By this lever a hand switches and resets a panelboard breaker, and it must also keep arc gas from leaving through its own slot. Measured from its pivot, two steel side plates 25.4 mm apart offer 5.2 mm bores, a 3 mm pin at (4, 33) holds two springs that pull 49 N each and span 20.4 mm, and a second 3 mm pin at (−14, 24) pushes the latch cradle back; the case front is up to 45.5 mm out, its slot is 14 mm wide and ends 17.2 mm from the middle at 34.5 mm out, which allows 17.5° each way, and behind the slot the case is hollowed to a radius of 38.6 mm. The hand pushes with up to 28 N, arcs burn in the same case, the hall reaches 40 °C, and we need 39,000 a year.

To close the slot in every position, the handle carries a curved shield, a drum of 38 mm radius that runs 0.6 mm inside the case. The slot's end lies 26.5° from the middle, and the throw adds 17.5°. That makes 44°, so the drum reaches 46° to each side.

Two cheeks hang from the drum. Between the springs and the side plates there is 2.5 mm, which allows cheeks about 2 mm thick. They hold both pins and end in 5 mm trunnions.

The stem reaches 55.5 mm from the pivot and so, at mid-throw, stands at least 10 mm out of the case for the fingers. It tapers from 12.4 x 12 mm to 6.6 x 10.6 mm. A tapered core, 6.6 mm square at its mouth, keeps the walls near 3 mm.

Glass-polyester BMC insulates and doesn't melt near an arc. The mould's cavity forms stem and drum without a seam, and slides form the trunnions and pin holes.

The part in CadQuery (millimetres):

```python
"""Handle. Stem, the drum that keeps the slot shut, and two cheeks with trunnions, which carry the springs' pin and the pin that resets the cradle; the origin is its pivot."""

import math
import cadquery as cq


def turned(point, angle, about=(0, 0)):
    """A point of a plane mechanism after a turn, anticlockwise in degrees."""
    c, s = math.cos(math.radians(angle)), math.sin(math.radians(angle))
    x, y = point[0] - about[0], point[1] - about[1]
    return (about[0] + x * c - y * s, about[1] + x * s + y * c)


SIDES = (1, -1)
ROOM_HALF = 12.7
LINK_T = 1.5
PIN_SEAT = 3.1
CHEEK_Z = (10.3, 12.5)
SPRING_PIN = (4, 33)
RELATCH_PIN = (-14, 24)
HANDLE_JOURNAL = 5
HANDLE_TIP = 55.5
DRUM_R = 38
DRUM_ANGLE = 46
STEM_ROOT, STEM_TOP, STEM_HALF = (6.2, DRUM_R - 1), (3.3, HANDLE_TIP), 5.3  # half thickness and radius; half width
STEM_CORE = (6.6, 49)  # square, to this radius


def rounded(width, height, r):
    """A centred rectangle with corners of radius r."""
    return cq.Sketch().rect(width, height).vertices().fillet(r)


inner, outer = CHEEK_Z

# cheeks
corners = [
    (-5, -5),
    (5, -5),
    (11, DRUM_R),
    (RELATCH_PIN[0] - 5.5, DRUM_R),
    (RELATCH_PIN[0] - 5, RELATCH_PIN[1] - 2),
    (-7.5, 11),
]
cheek = (
    cq.Sketch()
    .polygon(corners + corners[:1])
    .vertices(">>Y[2]")
    .fillet(3)
    .reset()
    .vertices(">>Y[1]")
    .fillet(4)
    .reset()
    .vertices("<Y")
    .fillet(4)
    .reset()
)
gap = (
    cq.Workplane("YZ")
    .polyline([(-6, -inner - 0.4), (DRUM_R, -inner), (DRUM_R, inner), (-6, inner + 0.4)])
    .close()
    .extrude(DRUM_R, both=True)
)
handle = (
    cq.Workplane("XY")
    .placeSketch(cheek)
    .extrude(outer, both=True)
    .intersect(cq.Workplane("XY").circle(DRUM_R - 1).extrude(outer, both=True))
    .cut(gap)
)

# drum
sector = (
    cq.Workplane("XY")
    .polyline([(0, 0), *(turned((0, 2 * DRUM_R), s * DRUM_ANGLE) for s in SIDES)])
    .close()
    .extrude(outer, both=True)
)
drum = (
    cq.Workplane("XY")
    .circle(DRUM_R)
    .circle(DRUM_R - 2)
    .extrude(outer, both=True)
    .intersect(sector)
)
handle = handle.union(drum)

# stem and its core
root = rounded(2 * STEM_ROOT[0], 2 * (STEM_HALF + 0.7), 0.8)
top = rounded(2 * STEM_TOP[0], 2 * STEM_HALF, 0.8)
stem = (
    cq.Workplane("XZ", origin=(0, STEM_ROOT[1], 0))
    .placeSketch(root, top.moved(cq.Location(cq.Vector(0, 0, STEM_ROOT[1] - STEM_TOP[1]))))
    .loft(ruled=True)
)
handle = handle.union(stem).faces(">Y").edges().chamfer(0.5)
core = (
    cq.Workplane("ZX", origin=(0, DRUM_R - 3, 0))
    .placeSketch(rounded(STEM_CORE[0], STEM_CORE[0], 2))
    .extrude(STEM_CORE[1] - (DRUM_R - 3), taper=6)
)
handle = handle.cut(core)

# trunnions
for s in SIDES:
    handle = handle.union(
        cq.Workplane("XY", origin=(0, 0, s * outer))
        .circle(HANDLE_JOURNAL / 2)
        .extrude(s * (ROOM_HALF + LINK_T - 0.1 - outer))
    )

# pin seats
handle = handle.cut(
    cq.Workplane("XY")
    .pushPoints([SPRING_PIN, RELATCH_PIN])
    .circle(PIN_SEAT / 2)
    .extrude(ROOM_HALF, both=True)
)

result = handle
```
